Power and data enter a robot arm through two round sockets at the back of its base. Design the panel that holds them.

- It sits on a flat pad, 56 mm wide, with 4 mm corners at the top. The pad ends 17 mm above the panel's middle and runs down to the base's projecting foot, 19 mm below it. Four M3 threads, 6 mm deep, lie at x = ±24, y = ±13 from that middle. Behind the panel is a 44 × 28 mm window.
- Power socket: needs a 20 mm hole, has a Ø24 collar in front and a thin nut behind, 26.8 mm over its corners.
- Signal socket: needs a 10 mm hole, Ø14 collar, thin nut 15.2 mm over its corners.
- Both sockets have 12 mm of thread behind the collar; each nut takes 3 mm.
- Plugs are pushed, screwed up and sometimes yanked by their cables.
- Visible, bare metal look, indoor use.
- 800 pieces a year.

Yanked plugs bend the panel across the open window, so it is a solid plate, 6 mm thick, milled from 6061-T6 and anodised for the bare metal look. Six millimetres still leaves 6 mm of socket thread behind, of which the nut takes 3.

The outline, 56 × 34 mm with 4 mm corners, follows the pad's sides and top and stops 2 mm above the foot. A 0.8 mm chamfer breaks the front edge.

The power hole sits at x = -8 and the signal hole at x = 14. That keeps both nuts inside the window, the large one with at least 0.6 mm to spare and the small one with 0.4 mm, and leaves 3 mm between the two collars. Fingers have little room between the plugs, but a wider spacing would push a nut toward the window's edge.

The screw heads lie in 6 mm counterbores, 3 mm deep. An M3 × 8 screw then reaches 5 mm into the base. Only 1 mm of metal remains outside each counterbore, less at the chamfer.

The model, in FreeCAD:

```python
"""Connector panel."""

import FreeCAD as App
import Part
from FreeCAD import Vector

CLEAR = {2.5: 2.9, 3: 3.4, 4: 4.5, 5: 5.5, 6: 6.6}
CBORE = {2.5: 5, 3: 6, 4: 7.5, 5: 9.5, 6: 11}
PAD_WIDTH = 56
PAD_HEIGHT = 34
PANEL_THICK = 6
PANEL_SCREWS = (48, 26)
MAIN_SOCKET, SIGNAL_SOCKET = (20, -8), (10, 14)  # hole, and its place beside the panel's middle

panel = Part.makeBox(PAD_WIDTH, PAD_HEIGHT, PANEL_THICK, Vector(-PAD_WIDTH / 2, -PAD_HEIGHT / 2, 0))
corners = [e for e in panel.Edges if abs(e.CenterOfMass.z - PANEL_THICK / 2) < 0.01]
panel = panel.makeFillet(4, corners)
rim = [e for e in panel.Edges if e.CenterOfMass.z > PANEL_THICK - 0.01]
panel = panel.makeChamfer(0.8, rim)

holes = []
for d, beside in (MAIN_SOCKET, SIGNAL_SOCKET):
    holes.append(Part.makeCylinder(d / 2, PANEL_THICK + 2, Vector(beside, 0, -1)))
for x in (-PANEL_SCREWS[0] / 2, PANEL_SCREWS[0] / 2):
    for y in (-PANEL_SCREWS[1] / 2, PANEL_SCREWS[1] / 2):
        holes.append(Part.makeCylinder(CLEAR[3] / 2, PANEL_THICK + 2, Vector(x, y, -1)))
        holes.append(Part.makeCylinder(CBORE[3] / 2, 3 + 1, Vector(x, y, PANEL_THICK - 3)))
for hole in holes:
    panel = panel.cut(hole)

result = panel.removeSplitter()
Part.show(result)
```
